A dust collector on a drill rig drops dry rock dust from its filters through a hole in the floor, and needs a piece that leads the dust there. The round casing has a 414 mm bore and starts 8 mm above the floor. The floor hole is 90 mm across, on the casing's axis, with a rubber flap below it. The filter cartridges end 164 mm above the floor. The piece joins the casing all round and must leave no wide ledge where dust can settle. It carries only the dust and the fan's suction. Forty are needed a year.

The dust has to slide from a 414 mm bore to a 90 mm hole within 164 mm of height. A plain cone does that, and its slope is set by the room: 160 mm high, it stands at 47°. Whether damp dust also slides at that angle has to be tried.

A round, thin shell with no seam suits spinning, which needs one simple former for forty a year. DC01 is soft enough to spin, and 1.5 mm is ample for the dust's weight. The foot turns in to a flat ring about 9 mm wide, which beds on the floor round the hole. The bend above it has a 3 mm inside radius. The rim is 412 mm across. A rim of 413.9 mm would leave only 0.06 mm a side in the casing. A spun rim and a sheet casing are out of round by more than that, so it would jam. At 412 mm it slips in with a gap of 1 mm a side that a weld closes easily.

The part in CadQuery (millimetres):

```python
"""Hopper. Welded into the foot of the casing, and bedded on the floor round the outlet."""

import math
import cadquery as cq

THIN = 3
RIM_GAP = 1  # a side, for the spun rim and the casing are both out of round; the weld closes it
COLLECTOR_D = 420
HOPPER_H, HOPPER_FLAT, HOPPER_T, DUST_OUTLET = 160, 55, 1.5, 90


def hopper_line():
    """The inside of the hopper, from its outlet to its rim."""
    rise = math.atan2(HOPPER_H, COLLECTOR_D / 2 - THIN - HOPPER_FLAT)
    return (DUST_OUTLET / 2, HOPPER_T), (HOPPER_FLAT, HOPPER_T), (COLLECTOR_D / 2 - THIN - HOPPER_T * math.sin(rise) - RIM_GAP, HOPPER_H)


outlet, corner, rim = hopper_line()
slope = math.atan2(rim[1] - corner[1], rim[0] - corner[0])
sin, cos = math.sin(slope), math.cos(slope)

# The bend between the flat and the cone
inside = 2 * HOPPER_T
outside = inside + HOPPER_T
bend_x, bend_z = corner[0] - inside * math.tan(slope / 2), outside

hopper = (
    cq.Workplane("XZ")
    .moveTo(outlet[0], 0)
    .lineTo(bend_x, 0)
    .tangentArcPoint((bend_x + outside * sin, bend_z - outside * cos), relative=False)
    .lineTo(rim[0] + HOPPER_T * sin, rim[1] - HOPPER_T * cos)
    .lineTo(*rim)
    .lineTo(bend_x + inside * sin, bend_z - inside * cos)
    .tangentArcPoint((bend_x, HOPPER_T), relative=False)
    .lineTo(*outlet)
    .close()
    .revolve(360, (0, 0, 0), (0, 1, 0))
)

result = hopper
```
